A hardened steel tube leads cables through the middle of a robot joint. One end is fixed in the joint's output, with which the whole tube turns slowly; this part guides the other.

- Tube: Ø28 outside, Ø26 inside, ground, turning half a turn each way at up to 130°/s.
- Carrier: an aluminium plate 4.5 mm thick and 39 mm wide, which can be bored on the tube's axis to suit.
- Nothing may stand out of either face of the plate: an encoder is close in front, and a bracket lies on the back.
- The tube comes in from the front and ends inside the plate, 1.8 mm from its back. Its edges have 0.3 mm chamfers. Cables leave at the back and move a little, so they mustn't rub on the tube's edge.
- No lubrication in service.
- Yearly need: 2,000, two for each robot.

The tube's surface moves at only π × 28 × 130 / 360 = 32 mm/s and carries little more than the cables. Acetal runs dry on ground steel at that speed, and a lathe makes the bush from rod in one go.

The bush is as long as the plate is thick, 4.5 mm. Its body, Ø31.08, is pressed into a Ø31 bore. A Ø34 collar, 1.5 mm thick, is sunk in the plate's back and stops it at the right depth.

The bore is Ø28.16. Pressing in may close it by up to the 0.08 mm squeeze, which still leaves the tube some play. A chamfer at the front leads the tube in.

At the back the bore narrows to Ø26, the same as the tube's inside. This lip covers the tube's end, and its 1.3 mm radius is what the cables touch.

CAD program (FreeCAD, mm):

```python
"""Tube bush 40."""

import math
import FreeCAD as App
import Part
from FreeCAD import Vector

LEAD_IN = 0.5
BUSH_GRIP = 0.08
BUSH_PLAY = 0.16
TUBE_WALL = 1
YOKE_T = 4.5
BUSH_LIP = 1.5
BUSH_WALL = 1.5
tube_d = 28


def tube_bush_section(tube_d):
    """The tube turns in it, and its round lip covers the tube's edge."""
    way, bore, r = tube_d / 2 - TUBE_WALL, (tube_d + BUSH_PLAY) / 2, tube_d / 2 + BUSH_WALL
    outer = r + BUSH_GRIP / 2
    chamfer, lip_r = 0.3, 1.3
    points = [
        Vector(way, 0, lip_r),
        Vector(way, 0, BUSH_LIP),
        Vector(bore, 0, BUSH_LIP),
        Vector(bore, 0, YOKE_T - LEAD_IN),
        Vector(bore + LEAD_IN, 0, YOKE_T),
        Vector(outer - chamfer, 0, YOKE_T),
        Vector(outer, 0, YOKE_T - chamfer),
        Vector(outer, 0, BUSH_LIP),
        Vector(r + BUSH_WALL, 0, BUSH_LIP),
        Vector(r + BUSH_WALL, 0, 0),
        Vector(way + lip_r, 0, 0),
    ]
    inset = lip_r * (1 - math.sqrt(0.5))
    lip = Part.Arc(points[-1], Vector(way + inset, 0, inset), points[0])
    return Part.Face(Part.Wire(Part.makePolygon(points).Edges + [lip.toShape()]))


section = tube_bush_section(tube_d)

result = section.revolve(Vector(0, 0, 0), Vector(0, 0, 1), 360)
Part.show(result)
```
